Job: the short half of a glove's wrist strap. It holds the buckle at the side of the wrist and tidies away the long strap's loose end.

All sizes are from the buckle's pin axis. The side of the wrist is 2.5 mm inward, and the back of the wrist is 10 mm below. The corner between them has a radius of 14.5 mm. The short half goes round that corner and ends against the long strap, 29 mm in from the wrist's side, where both are bonded under a plate.

The buckle is a bought pin buckle for 20 mm straps, with a 1.6 mm pin and a tongue 2 mm wide that swings outward and up. The long strap is 20 x 2 mm. After the buckle it turns down over the pin and leans 30 degrees toward the wrist.

The strap is tightened by hand, worn on fragile skin, and wiped clean. There are two on each glove, so 200 a year.

Fragile skin and daily wiping point to silicone. I mould the strap already bent for the wrist's corner, so it doesn't have to be forced round it. It is 20 mm wide and 2 thick, like the strap it meets, and bends on an 8 mm inside radius. The wrist's own 14.5 mm would have to start above the pin. So the strap stands up to 2.7 mm off the skin at the corner, until it is tightened and the silicone gives. It stops 0.2 mm short of the long strap, for the joint.

At the top a 5 mm round eye surrounds the pin with 1.7 mm of silicone. A slot 2.2 mm wide through its middle lets the tongue swing.

The keeper is part of the same moulding, so it can't get lost. It sits 9 mm beyond the turn over the eye, square to the tail's 30 degree lean. Its opening is 20.2 x 2.2 mm and 8 mm long, with side walls of 1.5 mm.

The mould parts across the strap's width. A separate blade forms the keeper's opening and is drawn out along it. The tongue's slot is shut in between the eye's two halves, so it needs a second blade, 2.2 mm thick, which is drawn out upward. A 1.6 mm core pin through the eye and this blade forms the pin's hole, and is drawn out sideways first.

The model, in build123d:

```python
"""Buckle strap. The short strap from under the back plate to the buckle's eye, with the keeper for the long strap's tail."""

import math
from bisect import bisect
from typing import NamedTuple
from build123d import *

class Girth(NamedTuple):
    """A section of the hand: its sides, back and palm, and its corner radii on the little-finger and thumb sides."""
    y0: float
    y1: float
    z0: float
    z1: float
    r0: float
    r1: float


REAR_WRIST = Girth(-32, 24, -19, 18, 17, 14.5)
BAND_T = 2
WRIST_W = 20
BUCKLE_REACH = 29  # from the wrist's thumb side to the seam under the back plate, where the long strap meets the short one
EYE_D = 5
EYE_Z = -9
EYE_CORNER = 8
TAIL_LEAN = 30
KEEPER_AT = 9
KEEPER_L = 8
KEEPER_WALL = 1.5
BUCKLE_PIN = 1.6
TONGUE_W = 2
LOW = (Align.CENTER, Align.CENTER, Align.MIN)


class Course:
    """The mid-line of a strap in a plane: straights (a length) and bends (degrees toward the skin, inside radius).
    u runs along the strap, v across it, and n outward from the mid-line."""

    def __init__(self, plane, start, heading, thick, steps):
        self.plane, self.thick, self.steps, self.starts, self.legs = plane, thick, steps, [], []
        self.length, state = 0, (*start, math.radians(heading))
        for step in steps:
            radius = step[1] + thick / 2 if isinstance(step, tuple) else 0
            run = radius * math.radians(abs(step[0])) if radius else step
            self.starts.append(self.length)
            self.legs.append((state, -math.copysign(1 / radius, step[0]) if radius else 0))
            self.length += run
            state = self.spot(self.length)

    def spot(self, u):
        k = max(bisect(self.starts, u) - 1, 0)
        (x, y, a), curl = self.legs[k]
        s = u - self.starts[k]
        if not curl:
            return x + s * math.cos(a), y + s * math.sin(a), a
        return x + (math.sin(a + curl * s) - math.sin(a)) / curl, y - (math.cos(a + curl * s) - math.cos(a)) / curl, a + curl * s

    def point(self, u, v=0, n=0):
        x, y, a = self.spot(u)
        return self.plane.from_local_coords((x - n * math.sin(a), y + n * math.cos(a), -v))

    def frame(self, u, v=0, n=0):
        a = self.spot(u)[2]
        along = self.plane.x_dir * math.cos(a) + self.plane.y_dir * math.sin(a)
        return Plane(self.point(u, v, n), x_dir=along, z_dir=self.plane.z_dir.cross(along))

    def strip(self, width, first=0, last=None, faces=(-1, 1)):
        """The plain strap from first to last; faces are counted outward from the mid-line, in half thicknesses."""
        last = self.length if last is None else last
        marks, levels = [first, *(u for u in self.starts if first + 0.01 < u < last - 0.01), last], [n * self.thick / 2 for n in faces]
        edges = [Edge.make_line(*(self.point(u, -width / 2, n) for n in levels)) for u in (first, last)]
        for n in levels:
            for a, b in zip(marks, marks[1:]):
                p, m, q = (self.point(u, -width / 2, n) for u in (a, (a + b) / 2, b))
                edges.append(Edge.make_three_point_arc(p, m, q) if self.legs[bisect(self.starts, (a + b) / 2) - 1][1] else Edge.make_line(p, q))
        return Solid.extrude(Face(Wire(edges)), self.plane.z_dir * -width)

    def punch(self, outline, rounded=True):
        """A prism through the strap that has this outline (u, v) when the strap lies flat."""
        middle = self.frame((min(u for u, v in outline) + max(u for u, v in outline)) / 2)
        rays = [[middle.to_local_coords(self.point(u, v, n * self.thick / 2)) for n in (-1, 1)] for u, v in outline]
        wires = []
        for height in (min(p.Z for p, q in rays) - 0.2, max(q.Z for p, q in rays) + 0.2):
            points = [middle.from_local_coords(p + (q - p) * ((height - p.Z) / (q.Z - p.Z))) for p, q in rays]
            wires.append(Wire([Edge.make_spline(points, periodic=True, parameters=list(range(len(points) + 1)))]) if rounded else Wire.make_polygon(points))
        return Solid.make_loft(wires, ruled=True)


def keeper_place():
    """In the middle of the keeper, with x along the long strap's tail."""
    tail = Course(Plane.YZ, (EYE_D / 2 + BAND_T / 2, 0), -90, BAND_T, [(TAIL_LEAN, EYE_D / 2), KEEPER_AT])
    return tail.frame(tail.length).location


drop, reach = EYE_Z - REAR_WRIST.z0, BUCKLE_REACH - 0.2
course = Course(Plane.YZ, (BAND_T / 2 - EYE_D / 2, -0.5), -90, BAND_T, [drop - EYE_CORNER - 0.5, (90, EYE_CORNER), reach - EYE_CORNER])
with BuildPart() as strap:
    add(course.strip(WRIST_W))
    Cylinder(EYE_D / 2, WRIST_W, rotation=(0, 90, 0))
    with Locations(keeper_place()):
        with Locations((0, 0, -0.3)):
            Box(KEEPER_L, WRIST_W + 2 * KEEPER_WALL + 0.2, BAND_T + 2 * KEEPER_WALL + 0.8)
        Box(KEEPER_L, WRIST_W + 0.2, BAND_T + 0.2, mode=Mode.SUBTRACT)
    Cylinder(BUCKLE_PIN / 2, WRIST_W, rotation=(0, 90, 0), mode=Mode.SUBTRACT)
    Box(TONGUE_W + 0.2, EYE_D + 1, EYE_D - 1, mode=Mode.SUBTRACT)
    Box(TONGUE_W + 0.2, EYE_D + 1, EYE_D, align=LOW, mode=Mode.SUBTRACT)

result = strap.part
```
